Twenty a year: the piece that holds a wheel's axle in an inspection robot's side. Datum: the hull's outer face on the axle line, outward positive. The wall is 10 mm thick, with a 54 mm bore and four 5.5 mm holes on a 70 mm circle. Two 6004 bearings, 20 by 42 by 12, have their centres at −6 and +18. They are pressed on the axle, with a 25 mm diameter spacer between. A 25 by 42 by 7 lip seal sits outboard. The gearmotor's face is at −24; it has a 50 mm spigot, 2.5 mm long, and four M5 clearance holes on 70 mm, at 45° to the wall's. Inside the hull there is room for 84 mm diameter; outside, the wheel starts at +34.3. The wheel puts up to 300 N upward at +95, plus, at rated torque, 60 N sideways at the floor, 101.5 mm down. Floors are dusty and wet.

Under these loads the outer bearing takes (300 × 101 + 60 × 101.5) / 24 = 1,520 N and the inner one 1,220 N, so both seats must be in line and well backed. I turn the housing from 6061-T6. A 53.96 mm nose locates in the hull's bore, and an 81 mm flange bears on the wall's inner face.

Inside, a 12 mm long ridge of 37 mm bore separates the 42.02 mm seats; each outer ring stops on it. The bearings are tight on the axle, so they slide in here and are held with retaining compound. The outer seat runs on to take the seal, and the nose ends at 32 mm, 2.3 mm short of the wheel. The wall around the seats is 6 mm thick.

The flange is 14 mm thick, with eight M5 threads on the 70 mm circle. Hull and motor screws use alternate holes, so they cannot meet. A 50 mm recess, 3 mm deep, centres the motor.

The model, in CadQuery:

```python
"""Axle housing."""

import cadquery as cq

SLIP = 0.04
AXLE_SEAT = 42.02
NOSE_D = 54
DRIVE_PCD = 70
DRIVE_FACE = -24
SIDE_T = 10

SMALLEST = cq.selectors.RadiusNthSelector(0)
LARGEST = cq.selectors.RadiusNthSelector(-1)


def make_axle_housing():
    bore = AXLE_SEAT  # bearings 6004
    nose = NOSE_D - SLIP
    body = (
        cq.Workplane("XZ")
        .polyline([
            (50 / 2, DRIVE_FACE), (81 / 2, DRIVE_FACE), (81 / 2, -SIDE_T), (nose / 2, -SIDE_T), (nose / 2, 32),
            (bore / 2, 32), (bore / 2, 12), (37 / 2, 12), (37 / 2, 0), (bore / 2, 0),
            (bore / 2, DRIVE_FACE + 3), (50 / 2, DRIVE_FACE + 3),
        ])
        .close()
        .revolve(360, (0, 0, 0), (0, 1, 0))
    )

    # flange rim, drive face recess, bearing seats and nose
    body = body.edges("%CIRCLE").edges(LARGEST).chamfer(0.5)
    body = body.faces("<Z").edges(SMALLEST).chamfer(0.5)
    body = body.faces("|Z").faces(">Z[1]").edges(SMALLEST).chamfer(0.5)
    body = body.faces(">Z").edges(SMALLEST).chamfer(0.5)
    body = body.faces(">Z").edges(LARGEST).chamfer(1)

    holes = (
        cq.Workplane("XY", origin=(0, 0, DRIVE_FACE))
        .polarArray(DRIVE_PCD / 2, 0, 360, 8)
        .circle(5 / 2)
        .extrude(-SIDE_T - DRIVE_FACE)
    )
    return body.cut(holes)


result = make_axle_housing()
```
